- Encloses a stepper motor that lies above a linear slide, and carries the end cap with its cable connector.
- Datum: motor axis, and the drive plate's face on which the motor's flange sits.
- Motor: 42.3 square; with encoder and plugs it reaches 55 from the plate. Tensioning its belt shifts it up to 0.75 upward.
- Plate and end cap each take two M3 screws, 25.2 above and below the axis, driven from outside.
- Leads of 6 and 5 mm enter near the axis and spread to plugs up to 25 off it.
- A carriage, with its screw heads, passes 29.5 in front of the axis.
- Indoors, within the operator's reach. 150 a year.

A tube with screw ribs has one section from end to end, so I extrude it in 6063 and saw it. Milling it from a block would turn most of the block into chips.

Outside it measures 58 mm high and 48 deep, which leaves 5.5 mm to the carriage. The walls are 2 mm. Front and back, the motor has 0.85 mm of air. Above and below, two ribs 6.4 mm square stand 44 mm apart, which again leaves 0.85 mm, just more than the 0.75 by which the motor shifts.

Each rib is tapped M3 at both ends, 8.5 mm deep, so plate and cap screw straight into the tube. At 98 mm long it leaves 43 mm behind the plugs, where the leads bend from the axis out to their sockets.

The part in CadQuery (millimetres):

```python
"""X motor cover. The origin is where the motor's axis meets the drive plate's face; x runs to the end cap, y points up and z to the front."""

import cadquery as cq

SIDES = (-1, 1)
PITCH = {2.5: 0.45, 3: 0.5, 4: 0.7, 5: 0.8, 6: 1, 8: 1.25, 20: 1.5}  # ISO metric; M20 fine, for cable glands
SLIDE_W = 58
SLIDE_H = 48
SLIDE_WALL = 2
HOOD_EDGE = 5
HOOD_PORT_Y = 25.2
HOOD_BOSS = 6.4
X_HOOD_L = 98


def tap(body, face, points, m, depth):
    """Blind threads, drilled three pitches deeper."""
    return (
        body.faces(face)
        .workplane(origin=(0, 0, 0))
        .pushPoints(points)
        .hole(m, depth)
        .pushPoints(points)
        .hole(round(m - PITCH[m], 2), depth + 3 * PITCH[m])
    )


def chamfered(x0, x1, y0, y1, cut):
    """The corners of a rectangle with cut corners."""
    return [
        (x0, y0 + cut), (x0 + cut, y0), (x1 - cut, y0), (x1, y0 + cut),
        (x1, y1 - cut), (x1 - cut, y1), (x0 + cut, y1), (x0, y1 - cut),
    ]


def hood_outline(inset=0):
    return chamfered(inset - SLIDE_W / 2, SLIDE_W / 2 - inset, inset - SLIDE_H / 2, SLIDE_H / 2 - inset, HOOD_EDGE - 0.6 * inset)


def hood(length):
    """The motor cover's profile along x, with a screw rib in each side."""
    ribs = (
        cq.Workplane("YZ")
        .pushPoints(ports)
        .rect(HOOD_BOSS, HOOD_BOSS)
        .extrude(length)
        .edges("|X")
        .fillet(1)
    )
    cover = (
        cq.Workplane("YZ")
        .polyline(hood_outline()).close()
        .polyline(hood_outline(SLIDE_WALL)).close()
        .extrude(length)
        .union(ribs)
    )
    return tap(cover, ">X", ports, 3, 8.5)


ports = [(s * HOOD_PORT_Y, 0) for s in SIDES]

cover = hood(X_HOOD_L)
cover = tap(cover, "<X", ports, 3, 8.5)

result = cover
```
